This part is the glowing left front corner of a light band round the top of a robot's shell, and it spreads the light of a flexible LED strip 10 mm wide, 2 mm thick and 170 mm long. Take as datum the point where the shell's side line and front line would meet, on the shell's flat steel top: the lines meet 6 degrees off square and are joined by an 85 mm radius; neighbouring trims end 125 mm behind that point and 145.5 mm inboard of it; a black lid begins 20 mm up, set in by 6 mm. Visitors touch it, it stays indoors, and 200 are wanted each year.

A clear plastic would show the LEDs as dots, so the corner is opal acrylic, routed from sheet. At 200 a year that avoids a mould.

The piece is 20 mm high and 18 mm deep, and follows the shell's outline. Its upper 10.4 mm lean in by 6 mm, at 30 degrees, to meet the lid. It stops 1 mm short of each trim, which leaves room for growth with heat.

The strip stands on edge in a groove 6 mm wide, cut 15 mm deep from above. It sticks to the groove's inner wall and shines outward through 9 mm of acrylic, which thins to 3 mm at the top edge. The groove's 5 mm floor keeps the strip off the steel.

One 4 mm hole near each end takes an M3 screw down into the shell's top. The groove ends before the holes, with about 4 mm of solid acrylic between.

The model, in build123d:

```python
"""Left front diffuser.

X forward, Y left, Z up; the origin is on the shell's top, in the middle of its plan: 381.6 mm behind the brief's datum and 286 mm inboard of it."""

import math
from functools import cache
from build123d import *

HALF_L, HALF_W, CORNER_R = 402, 286, 85
NOSE_FLAT, BOW_R, BOW = 60, 600, 6  # the front is flat in the middle and falls back by BOW degrees
BAND_H, BAND_W, BAND_LEAN, BAND_ANGLE = 20, 18, 6, 30
LIGHT_REACH, BAND_GAP, BAND_SCREW_IN, BAND_SCREW_END = 145, 0.5, 12, 14
LIGHT_X, LIGHT_Y = HALF_L - LIGHT_REACH, HALF_W - LIGHT_REACH
GROOVE_W = 6
GROOVE_DEEP = 15
GROOVE_END = 23
LOOSE = {3: 4, 4: 5.5, 5: 6.5}  # between bent or welded pieces, and in plastics that grow with heat
SIDES = (1, -1)  # left, right


def cos(a):
    return math.cos(math.radians(a))


def tan(a):
    return math.tan(math.radians(a))


def span(x0, x1, y0, y1, r=0):
    """A rectangle by its edges."""
    with BuildSketch(mode=Mode.PRIVATE) as s:
        with Locations(((x0 + x1) / 2, (y0 + y1) / 2)):
            RectangleRounded(abs(x1 - x0), abs(y1 - y0), r) if r else Rectangle(abs(x1 - x0), abs(y1 - y0))
    return s.sketch


def facet_x(y, inset=0):
    """x of the front's slanted facet at y."""
    return HALF_L - inset / cos(BOW) - (abs(y) - NOSE_FLAT - BOW_R * tan(BOW / 2)) * tan(BOW)


def plan_corners(inset):
    """Corners and radii of the left half of the plan, from the front back."""
    return ([(HALF_L - inset, NOSE_FLAT + (BOW_R - inset) * tan(BOW / 2)), (facet_x(HALF_W - inset, inset), HALF_W - inset), (inset - HALF_L, HALF_W - inset)],
            [BOW_R - inset, CORNER_R - inset, CORNER_R - inset])


@cache
def plan(inset=0):
    """The outline of the base, moved in by inset."""
    left, radii = plan_corners(inset)
    rear = (inset - HALF_L, 0)
    with BuildSketch(mode=Mode.PRIVATE) as s:
        with BuildLine():
            FilletPolyline(rear, *[(x, -y) for x, y in left[::-1]], *left, (inset - HALF_L, 1), radius=radii[::-1] + radii)
            Line((inset - HALF_L, 1), rear)
        make_face()
    return s.sketch


BAND_SIDE_Y = HALF_W - BAND_SCREW_IN
FRONT_LIGHT_HOLES = [(LIGHT_X + BAND_SCREW_END, BAND_SIDE_Y), (facet_x(LIGHT_Y + BAND_SCREW_END, BAND_SCREW_IN), LIGHT_Y + BAND_SCREW_END)]


def band_outline(window):
    with BuildSketch(mode=Mode.PRIVATE) as s:
        add(plan())
        add(plan(BAND_W), mode=Mode.SUBTRACT)
        add(span(*window), mode=Mode.INTERSECT)
    return s.sketch


def groove_line(front):
    """The middle line of the groove in a left light, between its two screws."""
    (_, corner, rear), radii = plan_corners(BAND_SCREW_IN)
    x, y = LIGHT_X + GROOVE_END, LIGHT_Y + GROOVE_END
    points = [(x, BAND_SIDE_Y), corner, (facet_x(y, BAND_SCREW_IN), y)] if front else [(-x, BAND_SIDE_Y), rear, (rear[0], y)]
    with BuildLine(mode=Mode.PRIVATE) as line:
        FilletPolyline(*points, radius=radii[-1])
    return line.wire()


FRONT_LIGHT = {s: (LIGHT_X + BAND_GAP, HALF_L, s * (LIGHT_Y + BAND_GAP), s * HALF_W) for s in SIDES}
window = FRONT_LIGHT[1]
holes = FRONT_LIGHT_HOLES
groove = groove_line(front=True)

lean_h = BAND_LEAN / tan(BAND_ANGLE)
with BuildPart() as p:
    extrude(plan(), amount=BAND_H)
    chamfer(p.edges().group_by(Axis.Z)[-1], BAND_LEAN, lean_h, reference=p.faces().sort_by(Axis.Z)[-1])
    extrude(band_outline(window), amount=BAND_H, mode=Mode.INTERSECT)
    with Locations(*holes):
        Hole(LOOSE[3] / 2)
    if groove:  # for the LED strip
        with BuildSketch(Plane.XY.offset(BAND_H)):
            make_face(groove.offset_2d(GROOVE_W / 2).edges())
        extrude(amount=-GROOVE_DEEP, mode=Mode.SUBTRACT)

result = p.part
```
